Under a fidget pad, three 8 mm steel balls roll beneath the finger and click when pressed, together or singly; this part carries all three. Take the flat plate behind it as datum: the ball centres lie 5.4 mm out from it, on a circle of 5.4 mm radius, and three 2 mm studs on the same circle, midway between the balls, end 4.2 mm out. A snap dome in the middle has its crown 0.1 mm out, needs 2.6 N and moves 0.35 mm. Guide walls follow a line 4.7 mm round the triangle of the ball centres, with a 3 mm gap at each corner. One ball may be pushed with 50 N. The yearly need is 200,000.

Balls must roll easily in this part, and it must slide in its guide, so it is moulded in acetal, which is slippery against steel and ABS.

It is a three-lobed block 3 mm thick, with 0.2 mm of play to the guide. Its front rests on the studs, which leaves 1.2 mm behind it. That room is needed when one ball is pressed alone: the block tips on the opposite stud, so for 0.35 mm at the dome the ball moves 0.35 × 10.8 / 5.4 = 0.7 mm and the lobe's tip about 1 mm.

A pip 1.6 mm across and 1.1 mm long reaches the dome's crown. The cups have a radius of 4.1 mm. Their floors would thin to 0.2 mm, so a 3 mm hole goes through each, and the floor starts at about 0.5 mm. The gate lies on a lobe's tip, where its stub runs in the guide's gap.

CAD program (FreeCAD, mm):

```python
"""Cluster seat. Its back lies at z = 0, 1.2 mm out from the plate, and z runs out toward the balls.

The constants that end in _Z are heights above the seam of the pad's two shells, so out is minus there; LOWER_Z is the plate.
"""

import math

import FreeCAD as App
import Part
from FreeCAD import Vector

RIB_DRAFT = 0.6
LOWER_Z = -2.7
CLUSTER_Z = -8.1
CLUSTER_R = 5.4
CLUSTER_D = 8
SEAT_H = 3
LOBE_R = 4.5
PIP_D = 1.6
DOME_H = 0.4
DOME_RECESS = 0.3
TIP_ROOM = 1.2  # behind the cluster seat, which tips on a stud when only one ball is pressed
TRIPLE_Z = LOWER_Z - TIP_ROOM
CLUSTER_DOME_Z = LOWER_Z + DOME_RECESS


def drafted(r, h):
    """The radius r after a height h of draft."""
    return r - h * math.tan(math.radians(RIB_DRAFT))


def polar(shape):
    """Three of the shape, evenly round the z axis."""
    return [shape.rotated(Vector(0, 0, 0), Vector(0, 0, 1), a) for a in (0, 120, 240)]


def lobes(r):
    """The drafted block round the three cluster balls, r from their centres at the back."""
    top_r = drafted(r, SEAT_H)
    corner = Part.makeCone(r, top_r, SEAT_H, Vector(0, 0, 0), Vector(0, 0, 1), 120)
    corner = corner.rotated(Vector(0, 0, 0), Vector(0, 0, 1), -60)
    corner = corner.translated(Vector(CLUSTER_R, 0, 0))

    x = -CLUSTER_R / 2
    y = CLUSTER_R * math.sqrt(3) / 2
    profile = Part.makePolygon([
        Vector(x, -y, 0),
        Vector(x - r, -y, 0),
        Vector(x - top_r, -y, SEAT_H),
        Vector(x, -y, SEAT_H),
        Vector(x, -y, 0),
    ])
    side = Part.Face(profile).extrude(Vector(0, 2 * y, 0))

    triangle = Part.makePolygon([
        Vector(CLUSTER_R, 0, 0),
        Vector(x, y, 0),
        Vector(x, -y, 0),
        Vector(CLUSTER_R, 0, 0),
    ])
    core = Part.Face(triangle).extrude(Vector(0, 0, SEAT_H))
    return core.multiFuse(polar(side) + polar(corner)).removeSplitter()


seat = lobes(LOBE_R)
pip_h = CLUSTER_DOME_Z - TRIPLE_Z - DOME_H
pip = Part.makeCone(  # pip on the dome
    PIP_D / 2, drafted(PIP_D / 2, pip_h), pip_h, Vector(0, 0, 0), Vector(0, 0, -1)
)
balls = polar(
    Part.makeSphere(CLUSTER_D / 2 + 0.1, Vector(CLUSTER_R, 0, TRIPLE_Z - CLUSTER_Z + 0.1))
)
holes = polar(Part.makeCylinder(1.5, SEAT_H, Vector(CLUSTER_R, 0, 0)))

result = seat.fuse(pip)
for tool in balls + holes:
    result = result.cut(tool)
result = result.removeSplitter()
Part.show(result)
```
